This shaft turns a robot's flipper at 30°/s and is driven through a slipping clutch. Forty a year. All distances run inboard from the face where the flipper's 5 mm plate seats.

The plate has a 14 mm centre hole, four M5 screws on a 30 mm circle at ±30° and ±150°, and two 6 mm hardened dowels on that circle at 90° and 260°. Nothing but their fit in the shaft holds the dowels.

A 40 × 52 × 7 bearing lies at 13 to 20 mm and a 50 × 65 × 7 one at 83 to 90 mm; both are pressed on. A lip seal for a 40 mm shaft runs at 2 to 9 mm. An encoder ring of 49.9 mm bore is glued on at 73 to 80 mm.

The clutch ring, 42 mm outside, lies at 67 to 89 mm. Its hub centres on 42 and 20 mm bores, reaches to 63 mm, and is kept by an M6 shoulder screw on the axis. The clutch slips at 180 N m. Allow 1.4 kN on each bearing.

The clutch bore, bearing seats and plate pilot have to run true together, so cup and shaft are one piece. I turn it from 42CrMo4 and grind the seats and bores.

The inboard end is a cup with a 42 mm bore for the slip ring, a 20 mm bore for the hub's spigot and an M6 thread beyond. The inner bearing sits on the outside of the same cup, which saves length, and the encoder ring follows on a 49.8 mm land.

Between the bearings the shaft narrows to 28 mm. At slip the torsion there is 16 × 180,000 / (π × 28³) = 42 MPa. A bearing load of 1.4 kN over 70 mm adds about 45 MPa in bending, which is low for this steel.

Each dowel carries 180 / (2 × 0.015) = 6,000 N. Its hole is reamed 5.98 mm and is 9.6 mm deep, so the press fit keeps it in. A groove outboard of the 40 mm seat takes a retaining ring.

CAD program (CadQuery, mm):

```python
"""Swing shaft.

Stations such as PLATE_AT run outboard from the robot's middle plane; the flipper's plate seats at 241.
The solid's Z runs outboard from the cup's rim, at station 149, so the plate's face is at Z 92.
"""

import math
import cadquery as cq

CUP_BEARING, CUP_BEARING_AT = (50, 65, 7), 151  # 6810
SWING_BEARING, SWING_AT = (40, 52, 7), 221  # 6808
FLEX_PILOT = 20
CLUTCH_END = 178
CUP_AT = 149
CUP_END = 181
SLIP_RING, SLIP_AT = (40, 42, 22), 152  # tolerance ring: shaft, bore, width
FLANGE_PCD = 30
FIT = 0.04
PRESS = 0.02
PLATE_AT = 241
PLATE_T = 5
PLATE_PILOT = 14
THREAD_PITCH = {2: 0.4, 3: 0.5, 4: 0.7, 5: 0.8, 6: 1, 8: 1.25, 12: 1.5}
TAP_DRILL = {2: 1.6, 3: 2.5, 4: 3.3, 5: 4.2, 6: 5, 8: 6.8, 12: 10.5}


def polar(r, angle):
    return r * math.cos(math.radians(angle)), r * math.sin(math.radians(angle))


def ring(pcd, count, start=0):
    return [polar(pcd / 2, start + 360 * k / count) for k in range(count)]


def drill(z, points, d, depth, way=-1):
    """Flat-ended drills that start at z and run along -Z, or along +Z with way=1."""
    return cq.Workplane("XY", origin=(0, 0, z)).pushPoints(points).circle(d / 2).extrude(way * depth)


def tap(z, points, size, depth, way=-1):
    thread = drill(z, points, size, depth, way)
    return thread.union(drill(z, points, TAP_DRILL[size], depth + 3 * THREAD_PITCH[size], way))


def broken(points):
    """A turned contour of (diameter, station) or (diameter, station, chamfer), with its chamfers worked in."""
    out = []
    for k, (d, z, *edge) in enumerate(points):
        if not edge:
            out.append((d, z))
            continue
        for d2, z2, *_ in (points[k - 1], points[(k + 1) % len(points)]):
            share = edge[0] / math.hypot((d2 - d) / 2, z2 - z)
            out.append((d + (d2 - d) * share, z + (z2 - z) * share))
    return out


def half_section(outside, inside):
    """Both contours from the inboard face outward, with Z from that face."""
    points = [(d / 2, z - outside[0][1]) for d, z in broken(outside + inside[::-1])]
    return cq.Workplane("XZ").polyline(points).close()


CUP_BEARING_END = CUP_BEARING_AT + CUP_BEARING[2]
SWING_END = SWING_AT + SWING_BEARING[2]
SLIP_END = SLIP_AT + SLIP_RING[2]
CUP_FLOOR = SLIP_END + 0.3
CUP_D, SHAFT_D, SHAFT_WAIST, RING_GROOVE = CUP_BEARING[0] + PRESS, SWING_BEARING[0] + PRESS, 28, (37.5, 1.85)  # groove: DIN 471, 40
SHAFT_OUT = [(54, CUP_AT, 0.3), (54, CUP_BEARING_AT), (CUP_D, CUP_BEARING_AT), (CUP_D, CUP_BEARING_END + 0.5), (49.8, CUP_BEARING_END + 1), (49.8, CUP_END, 1), (SHAFT_WAIST, CUP_END), (SHAFT_WAIST, SWING_AT - 1),
             (SHAFT_D, SWING_AT - 1), (SHAFT_D, SWING_END), (RING_GROOVE[0], SWING_END), (RING_GROOVE[0], SWING_END + RING_GROOVE[1]), (SHAFT_D - FIT, SWING_END + RING_GROOVE[1]),
             (SHAFT_D - FIT, PLATE_AT, 0.8), (PLATE_PILOT - FIT, PLATE_AT), (PLATE_PILOT - FIT, PLATE_AT + PLATE_T, 0.5)]
SHAFT_IN = [(SLIP_RING[1], CUP_AT, 0.5), (SLIP_RING[1], CUP_FLOOR), (FLEX_PILOT, CUP_FLOOR, 0.3), (FLEX_PILOT, CLUTCH_END), (0, CLUTCH_END), (0, PLATE_AT + PLATE_T)]
SHAFT_THREAD, ROOT_THREAD, ROOT_DOWEL, ROOT_DOWEL_DEPTH = 12.5, 10.5, (6, 14), 9.6
ROOT_DOWEL_BORE = ROOT_DOWEL[0] - PRESS  # P7 for ISO 8734 pins: this fit alone keeps them in
ROOT_BOLTS, ROOT_DOWELS = ring(FLANGE_PCD, 2, 30) + ring(FLANGE_PCD, 2, -30), [polar(FLANGE_PCD / 2, a) for a in (90, 260)]  # one dowel stands 10 degrees off, so a flipper fits one way only


def make_swing_shaft():
    face = PLATE_AT - CUP_AT
    return (
        half_section(SHAFT_OUT, SHAFT_IN)
        .revolve(360, (0, 0, 0), (0, 1, 0))
        .cut(tap(CLUTCH_END - CUP_AT, [(0, 0)], 6, SHAFT_THREAD, way=1))
        .cut(tap(face, ROOT_BOLTS, 5, ROOT_THREAD))
        .cut(drill(face, ROOT_DOWELS, ROOT_DOWEL_BORE, ROOT_DOWEL_DEPTH))
    )


result = make_swing_shaft()
```
